This rail runs along the far side of a 2,250 mm long outdoor generator set of 1,220 kg, carries its side panels 250 mm above the floor, and closes the diesel tank with its inner face, 90 mm in from the set's side. From mid-length (x) and the floor (z), it meets two fork tunnels, 208 mm wide and 90 high, at x = -207 and 678; tow openings of 60 mm at x = ±1,060, z = 77; M16 drains at (-420, 106), (-275, 140), (-20, 140) and (900, 48), whose plugs end 85 mm outboard of the inner face; and M8 panel bolts at x = -975, -685, 750 and 975, 35 mm in from the side. End caps slope at 45 degrees over the lowest 70 mm, a crane pulls up with 12.5 kN at x = 59, and 300 are needed a year.

One piece has to be beam, tank wall and shelf for the panels, so I cut and fold it from 4 mm S235, weld it into the skid and powder coat it afterwards.

It is a channel 250 high with its web inboard and its 90 mm flanges pointing out. The web then closes the tank directly, and the drain plugs end 5 mm inside the flanges' edge, where a kerb is less likely to hit them.

The top flange has a 35 mm lip that stiffens its free edge. The bottom flange has none, because a lip there would stand in front of the fork tunnels. It also runs on beneath the tunnels, with only its bend cut away, so the lower chord isn't broken.

The tunnels' openings are 0.2 mm larger at the sides and top, for fitting before welding. The drain holes are 17 mm. Holes of 10.5 in the top take clinch nuts, so the panels bolt on from above. A proof lift has to confirm the rail's strength.

The part in build123d (millimetres):

```python
"""Far rail."""

import math
from build123d import *

LENGTH = 2250
END_X = LENGTH / 2
SKID_H = 250
PLATE = 4
BOTH = (-1, 1)
CLINCH = {4: (5.4, 7.9, 2), 5: (6.4, 8.7, 2), 6: (8.7, 11, 4), 8: (10.5, 12.7, 5.5)}  # hole, body, height
RAIL_W, RAIL_LIP, RAIL_NOSE = 90, 35, 70
TOW_X = 1060
TOW_Z = 77
TOW_D = 60
FORK_XS, FORK_W, FORK_H = (-207, 678), 208, 90
DRAINS = {"coolant": (-275, 140), "oil": (-20, 140), "fuel": (900, 48), "drip tray": (-420, 106)}  # in the far rail
DRAIN_D = 16
OPEN_X0, OPEN_X1 = -585, 650
CORNER_W = 50
FRONT_PANEL_W, REAR_PANEL_W = END_X - CORNER_W + OPEN_X0, END_X - CORNER_W - OPEN_X1
FLANGE_HOLE = 35
PANEL_BOLT_IN = 100
WAY = {"X": (1, 0, 0), "Y": (0, 1, 0), "Z": (0, 0, 1)}


def outline(*corners):
    """A sketch through corners (u, v) or (u, v, radius)."""
    points, runs = [Vector(*c[:2]) for c in corners], []
    for k, (corner, point) in enumerate(zip(corners, points)):
        radius = corner[2] if len(corner) > 2 else 0
        if radius:
            back, on = (points[k - 1] - point).normalized(), (points[(k + 1) % len(points)] - point).normalized()
            half = math.acos(back.dot(on)) / 2
            reach, crown = radius / math.tan(half), radius / math.sin(half) - radius
            runs.append((point + back * reach, point + (back + on).normalized() * crown, point + on * reach))
        else:
            runs.append((point,))
    edges = []
    for run, following in zip(runs, runs[1:] + runs[:1]):
        if len(run) == 3:
            edges.append(Edge.make_three_point_arc(*run))
        if (following[0] - run[-1]).length > 1e-6:
            edges.append(Edge.make_line(run[-1], following[0]))
    return Face(Wire(edges))


def rect(u0, u1, v0, v1, radius=0):
    return outline((u0, v0, radius), (u1, v0, radius), (u1, v1, radius), (u0, v1, radius))


def oblong(size, at=(0, 0), radius=0, grow=0):
    u, v = size[0] / 2 + grow, size[1] / 2 + grow
    return rect(at[0] - u, at[0] + u, at[1] - v, at[1] + v, radius)


def disc(diameter, at=(0, 0)):
    return Face(Wire.make_circle(diameter / 2, Plane((*at, 0))))


def discs(diameter, points):
    return [disc(diameter, at) for at in points]


def folded(thickness, *line):
    """The section of a folded sheet: one face follows the line, and the metal lies to its left."""
    inside = thickness if thickness <= PLATE else 1.5 * thickness
    points = [Vector(*p) for p in line]
    lefts = [Vector(0, 0, 1).cross(b - a).normalized() for a, b in zip(points, points[1:])]
    face, back = [], []
    for point, before, after in zip(points, lefts[:1] + lefts, lefts + lefts[-1:]):
        turn = before.cross(after).Z
        radii = (0, 0) if abs(turn) < 1e-9 else (inside + thickness, inside) if turn > 0 else (inside, inside + thickness)
        other = point + (before + after) * (thickness / (1 + before.dot(after)))
        face.append((point.X, point.Y, radii[0]))
        back.append((other.X, other.Y, radii[1]))
    return outline(*face, *back[::-1])


def pad(axis, start, end, *sketches, mode=Mode.ADD):
    """Extrudes along an axis; sketches are in (y, z), (x, z) or (x, y)."""
    low = min(start, end)
    plane = {"X": Plane.YZ.offset(low), "Y": Plane.XZ.offset(-low), "Z": Plane.XY.offset(low)}[axis]
    extrude([plane * s for s in sketches], amount=abs(end - start), dir=WAY[axis], mode=mode)


def cut(axis, start, end, *sketches):
    pad(axis, start, end, *sketches, mode=Mode.SUBTRACT)


def make_near_rail():
    nose = END_X - RAIL_NOSE - PLATE * math.sqrt(2)
    with BuildPart() as rail:
        pad("X", PLATE - END_X, END_X - PLATE,
            folded(PLATE, (0, 0), (RAIL_W, 0), (RAIL_W, SKID_H), (0, SKID_H), (0, SKID_H - RAIL_LIP)))
        cut("Y", 0, RAIL_W, *[outline((s * (nose + 2), 0), (s * (nose + 2), 2 * PLATE), (s * (nose + 2 * PLATE), 2 * PLATE),
                                      (s * END_X, END_X - nose), (s * END_X, 0)) for s in BOTH])
        cut("Y", RAIL_W - 2 * PLATE, RAIL_W, *discs(TOW_D, [(s * TOW_X, TOW_Z) for s in BOTH]),
            *[oblong((FORK_W, 2 * FORK_H), (x, 0), 2 * PLATE, grow=0.2) for x in FORK_XS])
        cut("Z", SKID_H - PLATE, SKID_H, *discs(CLINCH[8][0], [(OPEN_X0 + x, y) for x, y in panel_foot_bolts(FRONT_PANEL_W)]),
            *discs(CLINCH[8][0], [(OPEN_X1 - x, y) for x, y in panel_foot_bolts(REAR_PANEL_W)]))
    return rail.part


def panel_foot_bolts(width):
    return [(-PANEL_BOLT_IN, FLANGE_HOLE), (PANEL_BOLT_IN - width, FLANGE_HOLE)]


with BuildPart() as rail:
    mirror(make_near_rail(), Plane.XZ)
    cut("Y", -RAIL_W, PLATE - RAIL_W, *discs(DRAIN_D + 1, DRAINS.values()))

result = rail.part
```
